- Job: closes the electronics bay of a spraying drone from below and passes its leads. IP65, in pesticide mist and dust.
- Datum: centre of the bay on the sealing face, x to the nose, z up into the bay.
- The bay is a regular octagon, 156 mm across flats, with flats facing x and y. Its wall is 4.5 mm thick.
- A sponge cord in that wall, 1.9 mm wide, stands 0.8 mm proud on an octagon of 160.5 mm across flats.
- M3 inserts at (±88, ±24) and (±20, ±88).
- Two battery leads pass at (±9, -47) in grommets for a 12 mm hole and a 2.5 mm wall.
- A 16 mm panel socket at (-14, 55) and a 12 mm vent at (45, 0) have 9 mm of thread and 4 mm nuts inside.
- A battery is loaded beneath: keep the cover above z = -15.
- Needed: 3,000 a year.

The grommets settle the thickness at 2.5 mm, and I keep it throughout so that the moulding cools evenly. PA6-GF30 is stiff enough at that thickness to press the sponge cord between screws, and injection moulding forms the dish and the ears in one shot.

The flange is an octagon 165 mm across flats, matching the outside of the bay's wall, so the cord lies fully under it. The inserts are outside that line, so eight rounded ears, 10 mm wide, reach out to them and no screw hole breaks the seal.

Inside the flange the floor is dished down by 6 mm with 45° sides. The panel socket and the vent have 6.5 mm of thread above the floor, and the dish brings its end to 0.5 mm above the sealing face, so the bay stays free for the board. It also stiffens the plate. The lowest face is at z = -8.5, clear of the battery. Panel holes have 0.3 mm of play.

CAD program (CadQuery, mm):

```python
"""Lower cover."""

import math
import cadquery as cq

M3_CLEAR = 3.4
SHELL_FILLET = 1.2
BAY = 78
BAY_WALL = 4.5
COVER_SCREWS = [(88, 24), (20, 88)]  # one quarter
COVER_T, COVER_DISH = 2.5, 6
GROMMETS = [(-9, -47), (9, -47)]
GROMMET_HOLE = 12
PUMP_SOCKET_AT = (-14, 55)
PUMP_SOCKET_D = 16
BREATHER_AT, BREATHER_D = (45, 0), 12


def both_sides(half):
    """Closes an outline by its mirror image about the second axis."""
    return [*half, *[(-a, b) for a, b in reversed(half)]]


def all_round(quarter):
    half = both_sides(quarter)
    return [*half, *[(a, -b) for a, b in reversed(half)]]


def four(x, y):
    return [(x, y), (-x, y), (-x, -y), (x, -y)]


def octagon(apothem):
    side = apothem * math.tan(math.pi / 8)
    return all_round([(apothem, side), (side, apothem)])


def dish(apothem, top, radius):
    """An octagonal dish with 45 degree sides and all its corners rounded, but for the rim of its mouth."""
    return (
        cq.Workplane("XY", origin=(0, 0, top))
        .polyline(octagon(apothem)).close()
        .extrude(-COVER_DISH, taper=45)
        .edges("not >Z").fillet(radius)
    )


def from_axis(edge):
    return math.hypot(edge.Center().x, edge.Center().y)


LOWER_SCREWS = [at for screw in COVER_SCREWS for at in four(*screw)]
PANEL_HOLES = [(PUMP_SOCKET_AT, PUMP_SOCKET_D + 0.3), (BREATHER_AT, BREATHER_D + 0.3)]

# plate with a lug for each screw
(end_x, end_y), (side_x, side_y) = COVER_SCREWS
cover = (
    cq.Workplane("XY")
    .polyline(octagon(BAY + BAY_WALL)).close()
    .extrude(-COVER_T)
    .pushPoints(four(end_x - 5, end_y)).slot2D(20, 10)
    .extrude(-COVER_T)
    .pushPoints(four(side_x, side_y - 5)).slot2D(20, 10, 90)
    .extrude(-COVER_T)
    .union(dish(BAY - 1, -COVER_T, SHELL_FILLET + COVER_T))
)

# inner corners: beside the lugs, and around the dish under the plate
lug_corners = cover.edges("|Z").filter(lambda e: from_axis(e) < 88)
dish_rim = cover.edges().filter(lambda e: abs(e.Center().z + COVER_T) < 0.01 and from_axis(e) < BAY)
cover = cover.newObject(lug_corners.vals() + dish_rim.vals()).fillet(SHELL_FILLET)

cover = (
    cover.cut(dish(BAY - 2, 0, SHELL_FILLET))
    .pushPoints(LOWER_SCREWS).hole(M3_CLEAR)
    .pushPoints(GROMMETS).hole(GROMMET_HOLE)
)
for at, d in PANEL_HOLES:
    cover = cover.pushPoints([at]).hole(d)

result = cover
```
